When a screwdriving head presses on its work, its columns try to lean backwards. An arm reaches back from them, and this part props the arm's end on the machine table.

- Datum: table top. The arm's underside is at 124 mm.
- The arm is 15 mm thick with a 6.6 mm hole; an M6 x 30 screw comes down through it.
- Nothing may be drilled in the table at this point.
- Worst compression: 106 N m of leaning moment, 119 mm behind the columns, plus 57 N from the frame's landing.
- No sideways load to speak of.
- Dry indoor hall; 200 a year.

The prop carries at most 106,000/119 + 57 = 950 N, in compression only, so it can simply stand on the table. It is a plain round bar, 12 mm across and 124 long, turned from bright C45 and chromed.

The diameter comes from the thread rather than the load. An M6 hole leaves 3 mm of wall all round, and even there the stress is 950/85 = 11 MPa. Buckling is remote: π² × 210,000 × 1,018/124² is about 137 kN.

The M6 thread is 18 deep. The 30 mm screw spends 15 in the arm and 15 in the leg, so it cannot bottom before it clamps. The lower end is faced square and has no thread. Both ends have 0.5 mm chamfers.

CAD program (CadQuery, mm):

```python
"""Stay leg."""

import cadquery as cq

LEAD_IN = 0.5
PITCH = {2: 0.4, 3: 0.5, 4: 0.7, 5: 0.8, 6: 1.0, 10: 1.5}
FOOT_Z = 15
STOP_PLATE_T = 12
STOP_PLATE_Z = 127
STOP_ARM_Z = STOP_PLATE_Z + STOP_PLATE_T
LEG_D, LEG_THREAD_L = 12, 18
LEG_L = STOP_ARM_Z - FOOT_Z


def tap_drill(d):
    return round(d - PITCH[d] + 0.01, 1)


def tapped(wp, d, depth):
    """A blind thread, drilled three pitches deeper."""
    return wp.cboreHole(tap_drill(d), d, depth, depth + 3 * PITCH[d])


leg = (
    cq.Workplane("XY")
    .circle(LEG_D / 2)
    .extrude(LEG_L)
    .faces("|Z")
    .edges()
    .chamfer(LEAD_IN)
)
leg = tapped(leg.faces(">Z").workplane(origin=(0, 0, LEG_L)), 6, LEG_THREAD_L)

result = leg
```
